- Keeps a small motor's rotor on its fixed, hollow shaft.
- The shaft is 6 mm outside with a 5 mm bore for wires. Two 686 ball bearings (6 × 13 × 5 mm) stand on it against a shoulder, and its end reaches 3 mm beyond them.
- The part holds the inner rings only. The outer rings turn, in a hub of 13 mm bore that may surround the part.
- A circuit board lies 5 mm beyond the bearings.
- It carries a rotor of about 0.1 kg, in any attitude.
- The bore for the wires must stay open and smooth.
- 200 a year.

The shaft's wall is only 0.5 mm thick here, so a groove for a retaining ring or a thread would cut into the little there is. A plain collar, pressed on, leaves the shaft whole.

I bore it to 5.98 mm, which gives 0.02 mm of press on the 6 mm seat. That should hold far more than a 0.1 kg rotor asks, though the push-off force is to be tested. At 8 mm outside it bears on the inner ring and stays clear of the turning one. It is 3 mm long and ends flush with the shaft, well short of the board.

It is turned from 42CrMo4 bar, faced in a collet so that its end meets the bearing squarely, and reamed. Small chamfers help it start.

The model, in build123d:

```python
"""Rotor collar. z runs along the shaft, from its end toward the bearings' shoulder, which is at z = -13.6."""

from build123d import *

FINE_FIT = 0.02  # press of the reamed bore on the shaft's seat
ROTOR_BEARING = (6, 13, 5)  # 686
ROTOR_BEARING_Z = -13.6
SHAFT_FRONT_Z = -26.6
COLLAR_D = 8


def half_section(*corners):
    """Half of a turned piece, from corners (diameter, z). A third number chamfers the corner, or rounds it if negative."""
    with BuildSketch(Plane.XZ) as half:
        with BuildLine():
            Polyline([(c[0] / 2, c[1]) for c in corners], close=True)
        make_face()
        for d, z, size in (c for c in corners if len(c) == 3):
            corner = half.vertices().sort_by_distance((d / 2, z, 0))[0]
            chamfer(corner, size) if size > 0 else fillet(corner, -size)
    return half.sketch


def ring_section(bore, outside, z0, z1, edge=0.2):
    return half_section((bore, z0, edge), (outside, z0, edge), (outside, z1, edge), (bore, z1, edge))


with BuildPart() as collar:
    revolve(ring_section(ROTOR_BEARING[0] - FINE_FIT, COLLAR_D, SHAFT_FRONT_Z, ROTOR_BEARING_Z - 2 * ROTOR_BEARING[2]))

result = collar.part
```
